We need a tube to hold the bearings and the stator of a small fan motor. Measure from its free end, z = 0.

Two ball bearings, 8 mm outside and 4 mm wide, sit at z 3.5 to 7.5 and z 19 to 23. They are glued in, one from each end, and must be stopped from moving towards each other. Their outer rings are 6.8 mm inside; only those rings may be touched. The preload is 4.5 N, rising to 5.9 N when the hub is pushed, plus 2.1 N of air thrust.

The stator, bore 10 mm, is glued on from the free end at z 1 to 13.95 and needs a stop there. Beyond it, fixed parts leave an 11.3 mm opening. A plastic base is moulded round the tube from z 22.3 to 27.5, where a label covers the end; the tube must not pull out of it. The rotor runs at 17,500 rpm. Yearly need: 500,000.

Everything here is round and must share one axis, so the tube is turned from free-cutting brass C360, 27.5 mm long.

Both bearing seats are bored to 8.02 mm, which leaves room for retaining compound. Between them a 7 mm land, 11.5 mm long, forms the two shoulders. It touches the outer rings and clears everything inside 6.8 mm.

Outside, the stator's seat is 9.96 mm for a glued fit in the 10 mm bore. At z 13.95 the tube steps up to 11 mm, which stops the stack and still passes the 11.3 mm opening. The wall over the near bearing is 0.97 mm.

A groove 1.2 mm wide and 10 mm across, at z 24.5, fills with the base's plastic and holds the tube endways. Chamfers of 0.2 mm lead the bearings and the stator on.

The part in CadQuery (millimetres):

```python
"""Bearing tube."""

import cadquery as cq

DEPTH = 38
RECESS_DEEP = 0.5
BEARING_D = 8
BEARING_W = 4
BEARING_ZS = (13.5, 29)
TUBE_Z, TUBE_D, TUBE_HEAD_D, TUBE_SEAT_D, TUBE_LAND_D, TUBE_CHAMFER = 10, 9.96, 11, BEARING_D + 0.02, 7, 0.2  # the seats leave room for retaining compound
ANCHOR_Z, ANCHOR_W, ANCHOR_D = 34.5, 1.2, 10  # groove that the base's plastic fills
SHEET, SHEETS, STACK_Z = 0.35, 37, 11  # coated silicon steel, for the field that reverses at 583 Hz
SEAT_Z = DEPTH - RECESS_DEEP
STACK_END = STACK_Z + SHEETS * SHEET


def tube_outline():
    """The tube's outside from its free end: the stator's seat, the shoulder, and the head with its groove."""
    seat, head, neck, c = TUBE_D / 2, TUBE_HEAD_D / 2, ANCHOR_D / 2, TUBE_CHAMFER
    shoulder, groove = STACK_END - TUBE_Z, ANCHOR_Z - TUBE_Z
    return [(seat - c, 0), (seat, c), (seat, shoulder), (head, shoulder), (head, groove), (neck, groove), (neck, groove + ANCHOR_W), (head, groove + ANCHOR_W), (head, SEAT_Z - TUBE_Z)]


length, seat, land, c = SEAT_Z - TUBE_Z, TUBE_SEAT_D / 2, TUBE_LAND_D / 2, TUBE_CHAMFER
near, far = BEARING_ZS[0] + BEARING_W - TUBE_Z, BEARING_ZS[1] - TUBE_Z
tube = (
    cq.Workplane("XZ")
    .polyline([*tube_outline(), (seat + c, length), (seat, length - c), (seat, far), (land, far), (land, near), (seat, near), (seat, c), (seat + c, 0)])
    .close()
    .revolve(360, (0, 0, 0), (0, 1, 0))
)

result = tube
```
